- Returns a toothed belt at the far end of a linear axis.
- Belt: HTD 3M, 15 wide, teeth inwards, half a turn of wrap. The driving pulley has 20 teeth, and both strands must run parallel.
- Load and speed: up to 125 N in each strand, 500 rpm, both directions.
- It turns on two ball bearings, 6 x 13 x 5, on a fixed pin. Spacers inside the bearings meet in the middle and set the bearings' outer faces 16 apart.
- The fork around it has a gap of 17.2, and its cheeks keep the belt on.
- The bearings must stay in the wheel when it is lifted out.
- Needed: 600 a year, two per machine.

Parallel strands need the same 20 teeth as the driving pulley. Toothed bar of that size is sold in aluminium 6061-T6, so the wheel is sawn from it and no teeth are cut.

In a collet each end gets a bearing seat 5 deep and 12.99 in diameter, a light press on the 13 mm ring, with a lead-in. The 11.5 bore between them leaves a 0.75 shoulder that stops each bearing. At 16 wide, the wheel is level with the bearings' outer faces.

Under the tooth gaps 1.45 mm of metal remains around the seats, behind their lead-in: (15.9 - 12.99) / 2. The strands together press with 250 N, shared by two bearings. Flanges are left out, since the fork's cheeks guide the belt.

The model, in build123d:

```python
"""Idler."""

from build123d import *

RIGHT = (1, 0, 0)
BACK = (0, 1, 0)
UP = (0, 0, 1)
DOWN = (0, 0, -1)
CUT = Mode.SUBTRACT
STANDING = (Align.CENTER, Align.CENTER, Align.MIN)
LEAD_IN = 0.5
RING_PRESS = 0.01
TEETH = 20
TOOTH_H = 1.2
PULLEY_D = 18.3
WHEEL_H = 16
IDLER_BORE = 11.5
IDLER_BEARING = (6, 8.2, 13, 5)
IDLER_SEAT = IDLER_BEARING[2] - RING_PRESS


def facing(point, way):
    return Plane(point, x_dir=BACK if way[0] else RIGHT, z_dir=way)


def rods(d, points, way, length, mode=Mode.ADD):
    with Locations(*[facing(p, way) for p in points]):
        Cylinder(d / 2, length, align=STANDING, mode=mode)


def disc(d, z0, z1, mode=Mode.ADD):
    rods(d, [(0, 0, z0)], UP, z1 - z0, mode)


def holes(d, points, way, depth):
    rods(d, points, way, depth, CUT)


def seat(d, point, way, depth):
    """A fitting bore with its lead-in."""
    holes(d, [point], way, depth)
    with Locations(facing(point, way)):
        Cone(d / 2 + LEAD_IN, d / 2, LEAD_IN, align=STANDING, mode=CUT)


def outline(points, plane=Plane.XY):
    """A face through corners (a, b), or (a, b, radius) where they are rounded."""
    with BuildSketch(plane) as shape:
        Polygon(*[p[:2] for p in points], align=None)
        for a, b, radius in (p for p in points if len(p) == 3):
            fillet(shape.vertices().sort_by_distance((a, b, 0))[0], radius)
    return shape.sketch


def toothed_wheel():  # HTD 3M, the gaps drawn with straight flanks and rounded roots
    gap = outline([(-TOOTH_H, -0.8, 0.8), (0.3, -1.1), (0.3, 1.1), (-TOOTH_H, 0.8, 0.8)])
    with BuildSketch() as teeth:
        Circle(PULLEY_D / 2)
        with PolarLocations(PULLEY_D / 2, TEETH):
            add(gap, mode=CUT)
    extrude(teeth.sketch, WHEEL_H)


width = IDLER_BEARING[3]
with BuildPart() as idler:
    toothed_wheel()
    disc(IDLER_BORE, 0, WHEEL_H, CUT)
    seat(IDLER_SEAT, (0, 0, 0), UP, width)
    seat(IDLER_SEAT, (0, 0, WHEEL_H), DOWN, width)

result = idler.part
```
